Each stator slot of a 200 V servo motor needs a closure that keeps the wires in and insulates them from the tooth tips. Radii count from the shaft axis. The slot mouth is 3 mm wide out to radius 67, then opens to 5.8 mm at radius 68.5. From there each flank spreads by 5°. A 0.3 mm insulating film already lines the flanks from radius 68.5 outward. The wires may come as close as radius 69. The iron is 65 mm long, and the end turns begin 3 mm beyond it at both ends. The piece goes in endwise after winding, and varnish fixes it later. The winding's thermostat opens at 120 °C. There are 36 slots in a motor, so 14,400 pieces a year.

A flat strip would close the mouth but leave a path for a spark past its edges, where the film stops short of the tooth tips. I make the piece a channel instead. Its back lies under the tips at radius 67.3, and its legs run out to radius 74, lapping the film by 5.5 mm.

The back is about 4.9 mm wide, so it can't escape through the 3 mm mouth. Its outer corners have a 1.5 mm radius to follow the sloping lips. The legs spread with the slot, and the 0.5 mm wall takes little room from the copper.

PET is good for 130 °C, 10 K above the thermostat. The section never changes, so I buy drawn channel and saw it to 71 mm. That covers the iron and the 3 mm at each end where the wires leave it.

The model, in build123d:

```python
"""Slot wedge."""

import math
from build123d import *

DRAFT = 1
SHEET_T = 0.5
SHEETS = 130
STACK = SHEETS * SHEET_T
SLOTS = 36
SLOT_STEP = 360 / SLOTS
SLOT_NECK_R = 68.5
SLOT_NECK_W = 5.8
FILM_T, FILM_PLAY = 0.3, 0.02
WEDGE_T, WEDGE_R, WEDGE_END, WEDGE_CORNER = 0.5, 67.3, 74, 1.5  # the wedge is a channel under the tooth tips; its legs lap the insulating film by 5.5
TIER_START = 3


def slope(length, angle=DRAFT):
    return length * math.tan(math.radians(angle))


def slot_half_width(r):
    """The teeth have parallel flanks, so a slot widens outward by half the slot angle a side."""
    return SLOT_NECK_W / 2 + slope(r - SLOT_NECK_R, SLOT_STEP / 2)


def slot_neck(inset, start, end, corner):
    """The part of a slot next to its mouth, less inset a side, between two radii."""
    side = inset / math.cos(math.radians(SLOT_STEP / 2))
    with BuildSketch() as neck:
        Polygon((start, side - slot_half_width(start)), (end, side - slot_half_width(end)), (end, slot_half_width(end) - side), (start, slot_half_width(start) - side), align=None)
        fillet(neck.vertices().group_by(Axis.X)[0], corner)
    return neck.sketch


LINED = FILM_T + 2 * FILM_PLAY

with BuildPart() as wedge:
    with BuildSketch():
        add(slot_neck(LINED, WEDGE_R, WEDGE_END, WEDGE_CORNER))
        add(slot_neck(LINED + WEDGE_T, WEDGE_R + WEDGE_T, WEDGE_END + 1, WEDGE_CORNER - WEDGE_T), mode=Mode.SUBTRACT)
    extrude(amount=STACK + 2 * TIER_START)

result = wedge.part
```
